Job: hold up a clear 8 mm tube below the roof of a tabletop case, as inconspicuously as possible. The tube supports one side of a display sphere.

Measured from the tube's axis:
- the roof's underside is 92 mm up and its top 97 mm up;
- the roof reaches 70 mm to the front and 70 mm to the rear;
- a 2 mm back panel covers the rear edge, with a slot 2 mm wide and 10 mm deep from the top, in line with the hanger.

Needs:
1. Carry 20 N down, which is a hand pressing on the sphere.
2. Keep the tube from swinging to front or rear.
3. Let the tube slide out lengthwise when the lamp in it is changed.
4. Go on after case and tube are in place, without holes in the roof. Glue on the roof is allowed.
5. Allow the tube to be levelled by hand.

Five are needed each year.

One length of soft steel wire, bent with pliers and blackened, meets all five needs. It lies over the roof, turns down round the front and rear edges and runs to the tube as a V. The two legs lean about 36 degrees from the vertical, so the tube cannot swing to either side.

At 1.2 mm the wire is thin to the eye and passes the 2 mm slot. Each leg carries 20 / (2 x cos 36°) = 12 N, or 11 MPa on 1.13 mm².

Each leg ends in its own eye, and the two lie side by side, 1.4 mm apart between centres. The eyes are 8.05 mm inside: close enough to hold the tube's height, yet free for it to slide. A 15 mm tail runs back along each leg and is twisted round it, which locks the eye. Corners are bent to a 2 mm radius. Soft wire lets the builder level the tube before a bead of glue fixes the wire on the roof.

The model, in CadQuery:

```python
"""Tube hanger."""

import math
import cadquery as cq

CASE_H = 310
CASE_D = 140
PANEL_T = 5
AXIS_Z = 213
TUBE_D = 8
WIRE_D, WIRE_BEND_R = 1.2, 2
WIRE_NECK, WIRE_TAIL, WIRE_GAP = 6, 15, 0.2
EYE_FLAT = 0.5  # a straight parts each eye into two bends
RUN_PLAY = 0.05
ROOF_TOP = CASE_H + WIRE_D / 2 - AXIS_Z
ROOF_UNDER = CASE_H - PANEL_T - AXIS_Z
ROOF_EDGE = CASE_D / 2 + WIRE_BEND_R


def bridle(centre, radius, along, aside):
    """A wire over the roof with an eye at each end: each corner with its bend radius. The rear eye has that centre, and its leg runs along."""
    start = centre - aside * radius
    edge = start + along * ((ROOF_UNDER - start.z) / along.z)
    crown, rise, reach = centre + along * EYE_FLAT, radius + WIRE_NECK, WIRE_D + WIRE_GAP - radius
    neck = crown + along * rise + aside * reach
    wrap = math.atan2(rise, reach) - math.acos(radius / math.hypot(rise, reach))
    shoulder = crown + (aside + along * math.tan(wrap / 2)) * radius
    # Each tail is twisted twice round its leg, which locks the eye; it is drawn lying beside the leg
    rear = [(neck + along * WIRE_TAIL, WIRE_BEND_R), (neck, WIRE_BEND_R), (shoulder, radius),
            (centre + (aside - along) * radius, radius), (start - along * radius, radius),
            (edge, WIRE_BEND_R), (cq.Vector(edge.x, edge.y, ROOF_TOP), WIRE_BEND_R)]
    return [(cq.Vector(-p.x, -p.y, p.z), r) for p, r in rear] + rear[::-1]


def tube_hanger_corners():
    """Its eyes lie side by side round the tube, which slides out of them; about the tube's centre."""
    radius = (TUBE_D + WIRE_D + RUN_PLAY) / 2
    lean = math.atan2(ROOF_EDGE, ROOF_UNDER) - math.asin(radius / math.hypot(ROOF_EDGE, ROOF_UNDER))
    along = cq.Vector(0, math.sin(lean), math.cos(lean))
    aside = cq.Vector(0, -math.cos(lean), math.sin(lean))
    return bridle(cq.Vector((WIRE_D + WIRE_GAP) / 2, 0, 0), radius, along, aside)


corners = tube_hanger_corners()

points = [p for p, _ in corners]
edges = []
last = points[0]
for before, (corner, radius), after in zip(points, corners[1:], points[2:]):
    come, go = (corner - before).normalized(), (after - corner).normalized()
    setback = radius * math.tan(come.getAngle(go) / 2)
    bend = corner - come * setback
    if (bend - last).Length > 1e-6:
        edges.append(cq.Edge.makeLine(last, bend))
    last = corner + go * setback
    edges.append(cq.Edge.makeTangentArc(bend, come, last))
edges.append(cq.Edge.makeLine(last, points[-1]))
path = cq.Wire.assembleEdges(edges)

wire = (
    cq.Workplane(cq.Plane(origin=points[0], normal=points[1] - points[0]))
    .circle(WIRE_D / 2)
    .sweep(path, transition="transformed")
)

result = wire
```
